This is the hinge pin of a folding stove leg, used three times per stove, or 60,000 a year. From the outer face of the first titanium ear it passes a 4.0 mm hole in 1 mm sheet, then a 13.2 mm space that holds two titanium leg cheeks with 4.1 mm holes, two spring washers of 4.3 mm bore and a sleeve of 4.2 mm bore, and last a 3.1 mm hole in a second 1 mm ear. It must stay in for good, keep the ears exactly that far apart so that the washers press evenly, let the leg turn without seizing, and bear about 60 N from the leg near a wood fire.

The distance between the ears must not depend on how hard the pin is set, so it gets a shoulder: 3.9 mm thick and 14.2 mm long, through the first ear and the space, butting on the second ear. Only a 3 mm end passes through that ear, and its hollow tip is rolled over to 4.5 mm.

Titanium would gall against the leg's titanium, so the rivet is stainless steel 304. It is cold headed from wire in two blows, which forms the head and the step without turning.

The domed head is 6.5 mm across and 1.2 mm high, and covers the 4.0 mm hole. Strength is no issue: the thinnest section, the 3 mm end round its 2.1 mm bore, has 3.6 mm2, so even the whole 60 N gives only 17 MPa.

CAD program (FreeCAD, mm):

```python
"""Leg rivet."""

import math

import FreeCAD as App
import Part
from FreeCAD import Vector

LEG_T = 0.8
CLEVIS_T = 1.0
RIVET_D = 3
RIVET_BORE = 2.1
HEAD_RIM = 0.2
CLINCH_D = 4.5
CLINCH_H = 0.7
BORE_DEPTH = 0.6
PIVOT_HEAD_D, PIVOT_HEAD_H = 6.5, 1.2
SHOULDER_D = 3.9
SPRING_GAP = 0.8
SPACER_L = 10
LEG_W = SPACER_L + 2 * LEG_T
EAR_GAP = LEG_W + 2 * SPRING_GAP
LEG_SHOULDER = CLEVIS_T + EAR_GAP
grip = CLEVIS_T
shoulder = LEG_SHOULDER

head, high = PIVOT_HEAD_D / 2, PIVOT_HEAD_H
end = -shoulder - grip

# The dome is a spherical cap, level at its crown
rise = high - HEAD_RIM
dome_r = (head**2 + rise**2) / (2 * rise)
half = math.asin(head / dome_r) / 2
dome_mid = Vector(dome_r * math.sin(half), 0, high - dome_r * (1 - math.cos(half)))

crown = Vector(0, 0, high)
rim = Vector(head, 0, HEAD_RIM)
dome = Part.Arc(crown, dome_mid, rim).toShape()

shank = Part.makePolygon([
    rim,
    Vector(head, 0, 0),
    Vector(SHOULDER_D / 2, 0, 0),
    Vector(SHOULDER_D / 2, 0, -shoulder),
    Vector(RIVET_D / 2, 0, -shoulder),
    Vector(RIVET_D / 2, 0, end),
    Vector(CLINCH_D / 2, 0, end),
])

clinch = Part.Arc(
    Vector(CLINCH_D / 2, 0, end),
    Vector((CLINCH_D + RIVET_BORE) / 4, 0, end - CLINCH_H),
    Vector(RIVET_BORE / 2, 0, end),
).toShape()

bore = Part.makePolygon([
    Vector(RIVET_BORE / 2, 0, end),
    Vector(RIVET_BORE / 2, 0, end + BORE_DEPTH / 2),
    Vector(0, 0, end + BORE_DEPTH),
    crown,
])

profile = Part.Wire([dome] + shank.Edges + [clinch] + bore.Edges)
result = Part.Face(profile).revolve(Vector(0, 0, 0), Vector(0, 0, 1), 360)
Part.show(result)
```
